A submersible's domed hatch weighs about 90 kg and swings up 80 degrees on a bought, spring-balanced hinge. One piece must join the hatch to the hinge's moving leaf.

Datum: the hinge's axis. Distances run forward, toward the hatch's centre, 365 mm away.
- The hatch's flat rim has its top 40 mm below the axis, and its edge 55 mm forward.
- The steel dome on it is 588 mm across outside. It rises through a short skirt, a knuckle of 89 mm radius and a crown of 509 mm radius, 148 mm in all.
- The leaf lies against one side of the piece. It has two M12 threads: 66 mm forward and 72 up, and 130 forward and 88 up.
- Load: the hatch's weight, about 320 N m about the axis.
- The piece is welded to the hatch. Sea spray and immersion.
- Two a year.

The neighbours suggest a fin: the leaf offers a flat side, and the dome curves away beneath it. One profile in 19.05 mm S355 plate does the job, cut so that its lower edge follows the skirt, knuckle and crown. Bare S355 would rust in the sea, so the fin is painted with the hatch after welding.

Only about 16 mm of flat rim is left outside the dome, too little to carry the hatch. The fin therefore runs forward to 175 mm from the hinge axis, so most of its weld lies along the dome.

The two 13.5 mm holes are 66 mm apart, so 320 N m puts about 4.9 kN on each screw. Bearing on the plate is 4,900 / (12 × 19) = 21 MPa. Rounded corners of 22 mm radius leave 15 mm of metal round the holes. The thick plate also keeps the hatch from wagging sideways on its single arm.

CAD program (FreeCAD, mm):

```python
"""Hatch arm. About the hinge's axis, with forward along -x and up along y: a fin on the hatch's rim and dome."""

import math
import FreeCAD as App
import Part
from FreeCAD import Vector


def sin(angle):
    return math.sin(math.radians(angle))


def cos(angle):
    return math.cos(math.radians(angle))


CLEAR = {3: 3.4, 4: 4.5, 5: 5.5, 6: 6.6, 8: 9, 10: 11, 12: 13.5, 16: 17.5, 20: 22, 24: 25}
T19 = 19.05


def belt(*posts):
    """The outline of a belt laid anticlockwise round posts (x, y) or (x, y, radius); a negative radius makes a hollow corner."""
    posts, runs, edges = [(Vector(p[0], p[1], 0), p[2] if len(p) > 2 else 0) for p in posts], [], []
    for (a, ra), (b, rb) in zip(posts, posts[1:] + posts[:1]):
        turn = App.Rotation(Vector(0, 0, 1), -math.degrees(math.acos((ra - rb) / (b - a).Length)))
        out = turn.multVec((b - a).normalize())
        runs.append((a + out * ra, b + out * rb, out))
    for (a, b, out), (c, _, out_next), (p, r) in zip(runs, runs[1:] + runs[:1], posts[1:] + posts[:1]):
        edges.append(Part.LineSegment(a, b).toShape())
        if (c - b).Length > 1e-6:
            middle = p + (out + out_next).normalize() * r
            edges.append(Part.Arc(b, middle, c).toShape())
    return Part.Face(Part.Wire(edges))


def disc(d, x=0, y=0):
    return Part.Face(Part.Wire(Part.makeCircle(d / 2, Vector(x, y, 0))))


def discs(d, centres):
    return [disc(d, x, y) for x, y in centres]


def plate(outline, thickness, windows=()):
    """A flat piece on z = 0: its outline less its windows."""
    up = Vector(0, 0, thickness)
    piece = outline.extrude(up)
    for window in windows:
        piece = piece.cut(window.extrude(up))
    return piece


SEAT_Z = 2520
WELD_GAP = 0.06
FACING = 2  # comes off the seat and the hatch ring after welding
SEAT_TOP = SEAT_Z + T19
HATCH_D = 620
HATCH_Z = SEAT_TOP - FACING
HATCH_TOP = HATCH_Z - FACING + T19
DOME_R = 275
DOME_KNUCKLE = 70
DOME_CROWN = 490
DOME_WALL = T19
HINGE_X = 365
HINGE_HEIGHT = 55
HINGE_Z = SEAT_TOP + HINGE_HEIGHT
LEAF_SCREWS = [(-66, 72), (-130, 88)]


def dome_meridian(wall):
    """The hatch dome's inside, or with a wall its outside: a crown, a knuckle and a short skirt."""
    turn, skirt = math.degrees(math.asin((DOME_R - DOME_KNUCKLE) / (DOME_CROWN - DOME_KNUCKLE))), 6
    crown = [((DOME_CROWN + wall) * sin(turn * k / 12), (DOME_CROWN + wall) * cos(turn * k / 12) - (DOME_CROWN - DOME_KNUCKLE) * cos(turn) + skirt) for k in range(13)]
    angles = [turn + (90 - turn) * k / 12 for k in range(1, 13)]
    return crown + [(DOME_R - DOME_KNUCKLE + (DOME_KNUCKLE + wall) * sin(a), (DOME_KNUCKLE + wall) * cos(a) + skirt) for a in angles] + [(DOME_R + wall, 0)]


under, tip = HATCH_TOP - HINGE_Z, DOME_R - 85 - HINGE_X
dome = belt((-HINGE_X, under), *[(r - HINGE_X, z + under) for r, z in dome_meridian(DOME_WALL + WELD_GAP)[::-1]])
outline = belt((tip, under), (HATCH_D / 2 - 2 - HINGE_X, under), *[(*p, 22) for p in LEAF_SCREWS], (tip, 90))

result = plate(outline, T19, [dome, *discs(CLEAR[12], LEAF_SCREWS)])
Part.show(result)
```
